This box houses the air valves of a travelling lifting aid, 12 kg when filled, in a dry hall. Datum: centre of the back, x across, y up, z forward. It hangs on four M6 screws at x ±180, y ±120 mm. Inside, a valve plate of 344 × 220 mm stands on four pressed-in posts of 7.1 mm at ±160, ±98. A door of 400 × 290 mm closes the front at z = 101.5. Its hinges take 4.2 mm tapping screws in the left wall at y ±78 and ±102, z = 84, and its latch hooks behind an edge at the right. Fittings need, in the back, 16.5 mm holes at (76, 126) and (−60, 126) and 24 mm at (60, −15). The floor needs 25.5 mm at x 168, z 44, and 16.5 mm at (−40, 56) and (−165, 70). The roof needs 16.5 mm at (160, 40) and (160, 72). Forty a year.

Forty boxes a year don't pay for a press tool, so one DC01 blank is laser cut, folded and powder coated. Sheet of 1.5 mm carries 12 kg on four screws set 20 mm from the side walls, where the folds stiffen the back.

The walls are 100 mm deep, which leaves 1.5 mm to the door. Only the right wall has a rim, turned in by 14 mm. It gives the latch its edge and the door's foam strip a seat, and the valve plate still passes through the opening. The hinge holes are 3.3 mm, so the tapping screws cut their own thread. The corners stay open by about 1 mm and aren't welded, which is enough in a dry hall.

The model, in CadQuery:

```python
"""Cabinet."""

import cadquery as cq

Z = cq.Vector(0, 0, 1)
SIDES = (-1, 1)
CLEAR = {4: 4.5, 5: 5.5, 6: 6.6, 8: 9, 10: 11, 12: 13.5, 16: 17.5}
STRIP_Y = 180
CABINET_W = 400
CABINET_H = 290
CABINET_D = 100
SHEET = 1.5
BEND_R = 1
RETURN = 14
CABINET_SCREWS = 240
PANEL_SCREWS = (320, 196)
CONDUIT_HOLE, LOCK_LINE_HOLE, DRAIN_HOLE = (168, 44), (-40, 56), (-165, 70)  # in the floor: x, z
SILENCER_HOLES = ((160, 40), (160, 72))  # in the roof: x, z
SUPPLY_HOLE, LIMIT_HOLE, LIFT_HOLE, LIFT_HOLE_D = (76, 126), (-60, 126), (60, -15), 24  # in the back: x, y
HINGE_Y, HINGE_SCREWS, HINGE_HOLE, HINGE_Z = 90, 24, 3.3, (84, 112)

FOLD = BEND_R + SHEET


def wall(out, reach, width, depth, hem=0):
    """One folded wall of a tray, from the end of the flat back at reach - FOLD; hem turns its rim inward."""
    out = cq.Vector(*out)
    section = (
        cq.Workplane(cq.Plane((0, 0, 0), out, out.cross(Z)))
        .moveTo(reach - FOLD - 1, 0)
        .lineTo(reach - FOLD, 0)
        .tangentArcPoint((reach, FOLD), relative=False)
    )
    if hem:
        section = (
            section.lineTo(reach, depth - FOLD)
            .tangentArcPoint((reach - FOLD, depth), relative=False)
            .lineTo(reach - hem, depth)
            .lineTo(reach - hem, depth - SHEET)
            .lineTo(reach - FOLD, depth - SHEET)
            .tangentArcPoint((reach - SHEET, depth - FOLD), relative=False)
        )
    else:
        section = section.lineTo(reach, depth).lineTo(reach - SHEET, depth)
    return (
        section.lineTo(reach - SHEET, FOLD)
        .tangentArcPoint((reach - FOLD, SHEET), relative=False)
        .lineTo(reach - FOLD - 1, SHEET)
        .close()
        .extrude(width / 2 - FOLD, both=True)
    )


def tray(depth, hem=0):
    """A back and four folded walls."""
    return (
        cq.Workplane("XY")
        .box(CABINET_W - 2 * FOLD, CABINET_H - 2 * FOLD, SHEET, centered=(True, True, False))
        .union(wall((1, 0, 0), CABINET_W / 2, CABINET_H, depth, hem))
        .union(wall((-1, 0, 0), CABINET_W / 2, CABINET_H, depth))
        .union(wall((0, 1, 0), CABINET_H / 2, CABINET_W, depth))
        .union(wall((0, -1, 0), CABINET_H / 2, CABINET_W, depth))
    )


def grid(dx, dy):
    return [(i * dx / 2, j * dy / 2) for i in SIDES for j in SIDES]


HINGE_HOLES = [side * HINGE_Y + end * HINGE_SCREWS / 2 for side in SIDES for end in SIDES]
BACK_HOLES = (
    [(*at, CLEAR[6]) for at in grid(2 * STRIP_Y, CABINET_SCREWS)]
    + [(*at, 7.1) for at in grid(*PANEL_SCREWS)]
    + [(*SUPPLY_HOLE, 16.5), (*LIMIT_HOLE, 16.5), (*LIFT_HOLE, LIFT_HOLE_D)]
)
FLOOR_HOLES = [(*CONDUIT_HOLE, 25.5), (*LOCK_LINE_HOLE, 16.5), (*DRAIN_HOLE, 16.5)]
ROOF_HOLES = [(*at, 16.5) for at in SILENCER_HOLES]


def make_cabinet():
    cabinet = tray(CABINET_D, RETURN)
    back = cq.Workplane("XY")
    floor = cq.Workplane("XZ", origin=(0, -CABINET_H / 2 + SHEET, 0))
    roof = cq.Workplane("XZ", origin=(0, CABINET_H / 2, 0))
    hinge_side = cq.Workplane("YZ", origin=(-CABINET_W / 2, 0, 0))
    for plane, holes in ((back, BACK_HOLES), (floor, FLOOR_HOLES), (roof, ROOF_HOLES)):
        for x, y, d in holes:
            cabinet = cabinet.cut(plane.center(x, y).circle(d / 2).extrude(SHEET, combine=False))
    return cabinet.cut(
        hinge_side.pushPoints([(y, HINGE_Z[0]) for y in HINGE_HOLES])
        .circle(HINGE_HOLE / 2)
        .extrude(SHEET)
    )


result = make_cabinet()
```
